- When power fails, a pin rises beside a robot joint's motor shaft and has to stop this part, which slips on the shaft and brakes it.
- Hub: Ø28, with a collar of Ø34 on one side and a wave washer of 29 × 34 on the other. They clamp the part so that it slips at 0.7 Nm.
- Pin: Ø7, its centre 35 mm from the shaft axis.
- The pin must catch within 140° of shaft turn.
- Worst blow: the part itself arrives at 3,030 rpm and meets a rigid pin.
- Height between collar and washer: up to 1.5 mm.
- Dry, 5 to 60 °C.
- Needed: 6,000 a year.

The clamp slips, so the blow comes mostly from the part's own inertia. It should be light and springy. I cut it from 1 mm hard-rolled 301 strip and tumble the edges, since a nick would start a crack.

Two arms would let the shaft turn 180° before the catch; three give 120°, which is enough, and a fourth would add inertia. The arms reach to radius 33.5, which laps the pin by 2 mm. They taper from 4 mm at the ring to 1.5 mm near the tip, so the bending spreads along the arm and little mass sits far out. The ring is only 2.3 mm wide and bends with them. Fillets of 7.5 mm ease the roots.

At full speed I estimate 1,170 MPa, against a yield of 1,400 for this temper. That margin is thin and has to be tested with repeated catches. Holding at 0.7 Nm is easy: 21 N at the tip, about 130 MPa at the root.

The model, in CadQuery:

```python
"""Large brake star. A narrow ring and tapered arms bend together: caught at full speed, they reach 1170 MPa on a rigid catch.
The strip is of temper C1700, which yields at 1400."""

from math import hypot, radians, tan
import cadquery as cq

STAR_T, STAR_RING, STAR_NECK, STAR_NOSE, STAR_FACET = 1, 2.3, 1.5, 0.8, 30

r = 45.5  # barrel
bearing = (6805, 25, 37, 7, 28.8)  # number, bore, outside, width, inner ring
star = (3, 4, 7.5)  # arms, their width at the ring, radius at their root
hub_d = bearing[1] + 3
brake_r = r - 10.5


def lean(length, angle):
    return length * tan(radians(angle))


arms, root, blend = star
bore, tip = hub_d / 2 + 0.25, brake_r - 1.5
ring, neck = bore + STAR_RING, tip - STAR_NOSE
flank = [(bore, root / 2 + (root - STAR_NECK) / 2 * STAR_RING / (neck - ring)), (neck, STAR_NECK / 2), (tip, STAR_NECK / 2 - lean(STAR_NOSE, STAR_FACET))]

arm = cq.Workplane("XY").polyline([(x, -y) for x, y in flank] + flank[::-1]).close().extrude(STAR_T)
body = cq.Workplane("XY").circle(ring).extrude(STAR_T)
for i in range(arms):
    body = body.union(arm.rotate((0, 0, 0), (0, 0, 1), (180 + 360 * i) / arms))

result = (
    body.edges("|Z")
    .filter(lambda e: abs(hypot(e.Center().x, e.Center().y) - ring) < 0.01 and abs(e.Center().y) > 0.1)
    .fillet(blend)
    .cut(cq.Workplane("XY").circle(bore).extrude(STAR_T))
)
```
